Design the rear edge member of a cart's welded deck frame. Datum: the middle of its lower edge, on the outer face.
- Corner posts stand at 930 either side.
- The 15 mm deck plate ends 70 inside the outer face, its top 180 above datum.
- Four upright 15 mm frame webs meet the member from inside, centred at ±572.5 and ±827.5.
- Two battery-gas ducts, 200 x 50 outside with 4 mm walls, end against its inside at ±300, centred 140 up. They must breathe out through it, with at least 120 cm² in all.
- An obstacle sensor sits at 0, 90 up, and two brake-release guides at ±415, 58 up. All have M24 stubs; the sensor's is 22 long and takes a 6 mm nut.

The deck carries 21 kN/m², of which about 4.2 kN reaches this edge. Workshop use, 60 a year.

A rolled channel 180 x 70 matches both given distances: its upper flange lies flush with the deck and reaches exactly to the plate's edge. Its section comes ready rolled and is sawn to 1,860, where a folded or built-up edge would need more work.

Strength isn't the issue. Between the inner webs the edge load bends it by about 0.36 kN m, roughly 3 MPa even where the slots are cut. The 9 mm web leaves room on the sensor's 22 mm stub for its nut.

The gas leaves by two round-ended slots of 190 x 40, milled through the web. They fall inside the ducts' 192 x 42 bore, so the duct end has solid metal all round for its weld. Each slot gives 72.6 cm², 145 together. Three 25 mm holes take the M24 stubs with 0.5 clearance all round. The lower flange faces inward too, so the outside stays flat.

CAD program (build123d, mm):

```python
"""Rear channel: its length lies along x, its height along y, and its flanges point inward along +z.

The origin is the middle of the web's outer face, 90 above the brief's datum.
"""

from functools import cache
from build123d import *

WIDTH = 2000
DECK_Z = 870
BAND, BAND_FLANGE, BAND_T = 180, 70, 9  # rolled channel GB/T 706 18b, its tapered flanges drawn parallel
BAND_Z = DECK_Z - BAND
INNER_Y = WIDTH / 2 - BAND_FLANGE
PLATE_T = 15  # deck, webs and ribs
UNDER_DECK = DECK_Z - PLATE_T
DUCT = (200, 50)
DUCT_Y = 300
DUCT_Z = UNDER_DECK - DUCT[1] / 2
GAS_SLOT = (190, 40)
MOTOR_Y = 265
SENSOR_Z = 780
WHEEL_D = 350
AXLE_Z = WHEEL_D / 2
REDUCER_FLANGE = 260
MOTOR_L = 270
MOTOR_Z = AXLE_Z + REDUCER_FLANGE
LEVER_R = 150
LEVER_Z = 43
ROPE_Y, ROPE_Z = MOTOR_Y + LEVER_R, MOTOR_Z + MOTOR_L + LEVER_Z
WALL_HOLE = 25


def pair(apart, x=0, y=0):
    return [(x - apart / 2, y), (x + apart / 2, y)]


ROPE_HOLES, SENSOR_HOLES = pair(2 * ROPE_Y, 0, ROPE_Z), [(0, SENSOR_Z)]  # (from the cart's middle, above the floor), all of one size


def channel(length, holes=()):
    with BuildPart() as part:
        with BuildSketch(Plane.YZ):
            Rectangle(BAND, BAND_FLANGE, align=(Align.CENTER, Align.MIN))
            with Locations((0, BAND_T)):
                Rectangle(BAND - 2 * BAND_T, BAND_FLANGE, align=(Align.CENTER, Align.MIN), mode=Mode.SUBTRACT)
        extrude(amount=length / 2, both=True)
        if holes:
            with Locations(*[(u, z - BAND_Z - BAND / 2) for u, z in holes]):
                Hole(WALL_HOLE / 2)
    return part.part


@cache
def make_rear_channel():
    with BuildPart() as rear:
        add(channel(2 * INNER_Y, SENSOR_HOLES + ROPE_HOLES))
        with BuildSketch():
            with Locations(*pair(2 * DUCT_Y, 0, DUCT_Z - BAND_Z - BAND / 2)):
                SlotOverall(*GAS_SLOT)
        extrude(amount=BAND_T, mode=Mode.SUBTRACT)
    return rear.part


result = make_rear_channel()
```
